Closing the gear chamber of a small servo and fixing the servo to its chassis are this housing's two jobs. In mm, with z0 at its lower seam and x from its middle, it holds a 10x3 bearing (x-10.1, lower face z9) with a 6.0 shaft through it, a 5x1.3 bush (x1.1, lower face z8.3) with a 2 mm pin up to z10.1, and a 1.5 pin (x10.5) up to z10, whose gear needs a thrust face at z8.55. A 17.5 wheel turns round the bearing's axis up to z6, with a 2 mm stop pin at radius 5.9 that reaches z8.6 and pushes with 120 N, 95 degrees either side of -x; the housing below is 40.8x20.1 with 0.8 lips on 39x18.3, four 2 mm screws on 35.8x15.4 rise 5.6 above the seam, chassis grommets for 5.2 holes sit on 50.8x10.2 at the seam, and 60,000 are needed yearly. In the chamber a 15.4 wheel also turns round the 2 mm pin, up to z8.1, and a 15.8 wheel round the 1.5 pin, up to z0.45, with a 9.8 hub up to z6. A 10.9x16.2 label is glued on top at x7.9.

At 60,000 a year a moulding in PA6-GF30 pays, and it gives seats, tabs and screw pilots in one shot. The mould parts at the tabs' underside, so tabs and chamber draw from one plane.

Walls are 1.3 mm. Beside the 17.5 mm wheel they are hollowed to about 1 mm, which leaves the wheel at least 0.2 mm of room.

The bearing sits partly above the roof, so a conical boss, 14.2 mm across at its foot and 2 mm high, encloses it. A land 0.6 mm wide stops the outer ring only, and the inner ring turns free. The bush and the 1.5 mm pin have blind seats in bosses under the ceiling.

Two lugs run in from the side walls, each with a round cradle, so that the stop pin bears on a surface and not on a line. The screw pilots are 1.7 mm, for screws that form their own thread. The tabs are 2.6 mm thick, with grommet holes open at the ends.

The model, in CadQuery:

```python
"""Top case. Its lower seam, the brief's z0, lies at z = 26.1 here; x is the same."""

import cadquery as cq

LENGTH, WIDTH, CORNER = 40.8, 20.1, 1.2
WALL, RIB, INSIDE_R, DRAFT = 1.3, 1.0, 0.5, 0.6
SEAM = 26.1
ROOF_Z, ROOF_END_Z, RIDGE_X, BEVEL, ROOF_EDGE = 36.6, 34.8, 0.9, 2.1, 0.4
TOP_Z, PAD_FOOT_Z = 37.2, 34.4
PAD_WIDTH, PAD_FOOT_WIDTH, PAD_EDGE = 18.6, 19.1, 0.2
PLATFORM_CORNER, PAD_CORNER = 0.6, 1.0
PLATFORM_X, PLATFORM_FOOT_X = (-18.5, 0.2), (-20.0, 0.3)
PAD_X, PAD_FOOT_X = (1.6, 14.3), (1.4, 16.7)
BUMP_X, BUMP_D, GROOVE = 1.3, 3.8, 1.3
BOSS_D, BOSS_TOP_D, BOSS_H = 14.2, 11.4, 2.0
RING_D, RING_H, SHAFT_HOLE = 10.0, 0.15, 6.4
TAB_SPAN, TAB_WIDTH, TAB_T, TAB_CORNER, TAB_EDGE = 55.4, 19.6, 2.6, 1.6, 0.2
MOUNT_PITCH, MOUNT_D, THROAT_R = (50.8, 10.2), 5.2, 0.25
LABEL_X = 7.9
LABEL_SIZE = (10.9, 16.2)
LABEL_RECESS = 0.1
SCREW_PITCH = (35.8, 15.4)
SCREW_PILOT = 1.7
SCREW_BOSS = 4.2
LIP_T, LIP_H, LIP_PLAY = 0.8, 0.8, 0.05
LIP_SPAN, LIP_SIDE, LIP_END = (39.0, 18.3), 30.0, 10.0
CEILING_Z = 35.6
LEAD_IN = 0.3
SEAT_PLAY = 0.1
PRESS = 0.04


class Teeth:
    def __init__(self, module, count, shift, trim=0):
        self.module = module
        self.count = count
        self.shift = shift
        self.trim = trim  # turned off the tips, on the diameter, so that they keep a land

    @property
    def tip_d(self):
        return self.module * (self.count + 2 + 2 * self.shift) - self.trim


class Stub:
    """A pinion's teeth, turned down, key into the broached bore of its wheel, which is centred on their tips."""

    def __init__(self, d, length, pilot, tight=PRESS):
        self.d = d
        self.length = length
        self.pilot = pilot
        self.tight = tight


WHEEL_4 = Teeth(0.5, 33, 0.115, 0.1)
OUTPUT_CENTRES = 11.2
END_CENTRES = 9.4
FACE_1 = 1.0
FACE_3 = 1.6
PINION_2_L = 2.4
STUB_2 = Stub(4.4, 2.1, 3.6)
RIM_GAP = 0.3
END_PLAY, GEAR_GAP = 0.2, 0.55  # toothed faces that overlap stay 0.35 apart with all end play taken up
CENTRE_PIN = (2, 13.8)
END_PIN = (1.5, 9.8)
BUSH_D = 5.0
BUSH_L = 1.3
BUSH_PROUD = 0.1
BUSH_Z = (22.4, 34.4)
PIN_BOSS = 3.8
PIN_LEAD = 0.2
PIN_TOP_Z = 36.4
OUTPUT_X = -10.1
CENTRE_X = OUTPUT_X + OUTPUT_CENTRES
END_X = CENTRE_X + END_CENTRES
GEAR_1_Z = BUSH_Z[0] + BUSH_L
GEAR_2_Z = GEAR_1_Z + FACE_1 + GEAR_GAP
WHEEL_3_Z = BUSH_Z[1] - END_PLAY - FACE_3
HAT_H = WHEEL_3_Z - GEAR_GAP - GEAR_2_Z
TOWER_Z = GEAR_2_Z + HAT_H - STUB_2.length
PIN_BOSS_Z = TOWER_Z + STUB_2.length + PINION_2_L + END_PLAY
SHAFT_TOP_Z = 43.2
UPPER_BEARING = (6, 10, 3)
UPPER_BEARING_Z = 35.1
RING_LAND = 0.6
RING_RELIEF = 0.2
STOP_R = 5.9
STOP_PIN = (2, 10)
LUG_T = 3.2
TRAVEL = 95  # degrees each way to the stops


def level(z, x=0):
    """A horizontal workplane at height z, with its origin on the centre line at x."""
    return cq.Workplane("XY", origin=(x, 0, z))


def slab(xs, width, radius, z):
    """A rounded rectangle between two x, on the centre line, at height z."""
    sketch = cq.Sketch().rect(xs[1] - xs[0], width).vertices().fillet(radius)
    return sketch.moved(cq.Location((sum(xs) / 2, 0, z)))


def side_profile(*points):
    """A prism across the case from its (x, z) outline."""
    return cq.Workplane("XZ").polyline(points).close().extrude(WIDTH, both=True)


def lips(z, height, play=0.0):
    """The four straight lips of the housing below; with play, their rebates."""
    t = LIP_T + 2 * play
    y = (LIP_SPAN[1] - LIP_T) / 2
    x = (LIP_SPAN[0] - LIP_T) / 2
    return (
        level(z)
        .pushPoints([(0, -y), (0, y)]).rect(LIP_SIDE + 10 * play, t).extrude(height)
        .pushPoints([(-x, 0), (x, 0)]).rect(t, LIP_END + 10 * play).extrude(height)
    )


def turned(*corners):
    """A solid turned about z from the (diameter, z) corners of its half section."""
    points = [(d / 2, z) for d, z in corners]
    return cq.Workplane("XZ").polyline(points).close().revolve(360, (0, 0, 0), (0, 1, 0))


def bore(d, z, depth, lead=LEAD_IN):
    """A blind bore with a lead-in, from its mouth at z upwards."""
    return turned((0, z), (d + 2 * lead, z), (d, z + lead), (d, z + depth), (0, z + depth))


def stop_lugs(z, height):
    """Two lugs that run out to the side walls, clear of the bearing's way in, each with a cradle that the stop pin lies in at the end of its travel."""
    lug = (
        level(z, OUTPUT_X)
        .transformed(rotate=(0, 0, 180 - TRAVEL))
        .moveTo(UPPER_BEARING[1] / 2 + LEAD_IN, -LUG_T)
        .rect(WIDTH / 2, LUG_T, centered=False)
        .extrude(height)
        .moveTo(STOP_R, 0)
        .circle(STOP_PIN[0] / 2)
        .cutBlind(height)
    )
    return lug.union(lug.mirror("XZ"))


def top_case_room():
    """The gear chamber: walls, a ceiling that follows the roof, and what stands into it."""
    x = LENGTH / 2 - WALL
    room = (
        cq.Workplane()
        .placeSketch(slab((-x, x), WIDTH - 2 * WALL, CORNER, SEAM))
        .extrude(CEILING_Z - SEAM, taper=DRAFT)
        .edges(">Z").fillet(INSIDE_R)
    )
    room = room.intersect(side_profile(
        (-x, SEAM), (x, SEAM), (x, ROOF_END_Z - WALL), (PAD_X[1] + WALL, ROOF_END_Z - RIB),
        (PAD_X[1] - WALL / 2, CEILING_Z), (-x + WALL, CEILING_Z), (-x, CEILING_Z - WALL)))
    room = room.cut(
        level(SEAM).rarray(*SCREW_PITCH, 2, 2).circle(SCREW_BOSS / 2).extrude(CEILING_Z - SEAM, taper=-DRAFT))
    # the side walls are hollowed a little for the output wheel
    room = room.union(
        level(SEAM, OUTPUT_X).circle(WHEEL_4.tip_d / 2 + RIM_GAP).extrude(WHEEL_3_Z - SEAM, taper=DRAFT))
    # bosses for the centre pin's bush, the end pin and the upper bearing, and the upper stop lugs
    return (
        room
        .cut(level(BUSH_Z[1] + BUSH_PROUD, CENTRE_X).circle(BUSH_D / 2 + RIB).extrude(CEILING_Z - BUSH_Z[1]))
        .cut(level(PIN_BOSS_Z, END_X).circle(PIN_BOSS / 2).extrude(CEILING_Z - PIN_BOSS_Z))
        .cut(level(UPPER_BEARING_Z, OUTPUT_X).circle(UPPER_BEARING[1] / 2 + WALL).extrude(CEILING_Z - UPPER_BEARING_Z))
        .cut(stop_lugs(WHEEL_3_Z, CEILING_Z - WHEEL_3_Z))
    )


x = LENGTH / 2
# shell with a bevelled lead end and a roof that falls towards the far end
case = (
    cq.Workplane()
    .placeSketch(slab((-x, x), WIDTH, CORNER, SEAM))
    .extrude(TOP_Z - SEAM, taper=DRAFT)
    .intersect(side_profile(
        (-x, SEAM), (x, SEAM), (x, ROOF_END_Z), (RIDGE_X, ROOF_Z), (-x + BEVEL, ROOF_Z), (-x, ROOF_Z - BEVEL)))
)
# the roof's outer edges are rounded, its two ridges stay sharp
case = (
    case.faces().filter(lambda face: face.normalAt().z > 0.5)
    .edges("not (|Y and >Z)").fillet(ROOF_EDGE)
)

# platform and label pad, parted by a groove that goes round the bump
platform = cq.Workplane().placeSketch(
    slab(PLATFORM_FOOT_X, PAD_FOOT_WIDTH, CORNER, PAD_FOOT_Z),
    slab(PLATFORM_X, PAD_WIDTH, PLATFORM_CORNER, TOP_Z),
).loft(ruled=True)
pad = cq.Workplane().placeSketch(
    slab(PAD_FOOT_X, PAD_FOOT_WIDTH, CORNER, PAD_FOOT_Z),
    slab(PAD_X, PAD_WIDTH, PAD_CORNER, TOP_Z),
).loft(ruled=True)
case = (
    case
    .union(platform)
    .cut(level(ROOF_Z, BUMP_X).circle(BUMP_D / 2 + GROOVE).extrude(TOP_Z - ROOF_Z))
    .union(pad)
    .union(level(CEILING_Z, BUMP_X).circle(BUMP_D / 2).extrude(TOP_Z - CEILING_Z))
    .edges(">Z").fillet(PAD_EDGE)
)
case = case.cut(
    level(TOP_Z - LABEL_RECESS, LABEL_X)
    .rect(LABEL_SIZE[0] + 2 * SEAT_PLAY, LABEL_SIZE[1] + 2 * SEAT_PLAY)
    .extrude(LABEL_RECESS)
)

# boss round the shaft
boss = turned(
    (0, TOP_Z), (BOSS_D, TOP_Z), (BOSS_TOP_D, TOP_Z + BOSS_H), (RING_D, TOP_Z + BOSS_H),
    (RING_D, TOP_Z + BOSS_H + RING_H), (0, TOP_Z + BOSS_H + RING_H))
case = case.union(boss.translate((OUTPUT_X, 0, 0)))

# tabs with four open holes for grommets
tabs = (
    level(SEAM)
    .rect(TAB_SPAN, TAB_WIDTH).extrude(TAB_T)
    .edges("|Z").fillet(TAB_CORNER)
    .rarray(*MOUNT_PITCH, 2, 2).circle(MOUNT_D / 2).cutBlind(TAB_T)
)
tabs = (
    tabs.edges("|Z and (<X or >X)")
    .filter(lambda tip: abs(abs(tip.Center().y) - MOUNT_PITCH[1] / 2) < MOUNT_D / 2)
    .fillet(THROAT_R)
    .edges(">Z").fillet(TAB_EDGE)
)
case = case.union(tabs)

# chamber, rebates, bearing seat, pin seats and screw pilots
pilot = bore(SCREW_PILOT, SEAM, ROOF_END_Z - WALL - SEAM).val()
pilots = cq.Workplane().rarray(*SCREW_PITCH, 2, 2).eachpoint(lambda place: pilot.moved(place))
case = (
    case
    .cut(top_case_room())
    .cut(lips(SEAM, LIP_H + END_PLAY, LIP_PLAY))
    .cut(bore(UPPER_BEARING[1] - PRESS, UPPER_BEARING_Z, UPPER_BEARING[2]).translate((OUTPUT_X, 0, 0)))
    .cut(level(UPPER_BEARING_Z, OUTPUT_X).circle(UPPER_BEARING[1] / 2 - RING_LAND).extrude(UPPER_BEARING[2] + RING_RELIEF))
    .cut(level(UPPER_BEARING_Z, OUTPUT_X).circle(SHAFT_HOLE / 2).extrude(SHAFT_TOP_Z - UPPER_BEARING_Z))
    .cut(bore(BUSH_D - PRESS, BUSH_Z[1] + BUSH_PROUD, BUSH_L - BUSH_PROUD, PIN_LEAD).translate((CENTRE_X, 0, 0)))
    .cut(level(PIN_TOP_Z - BUSH_L, CENTRE_X).circle(CENTRE_PIN[0] / 2 + SEAT_PLAY).extrude(BUSH_L))
    .cut(bore(END_PIN[0], PIN_BOSS_Z, PIN_TOP_Z - PIN_BOSS_Z, PIN_LEAD).translate((END_X, 0, 0)))
    .cut(pilots)
)

result = case
```
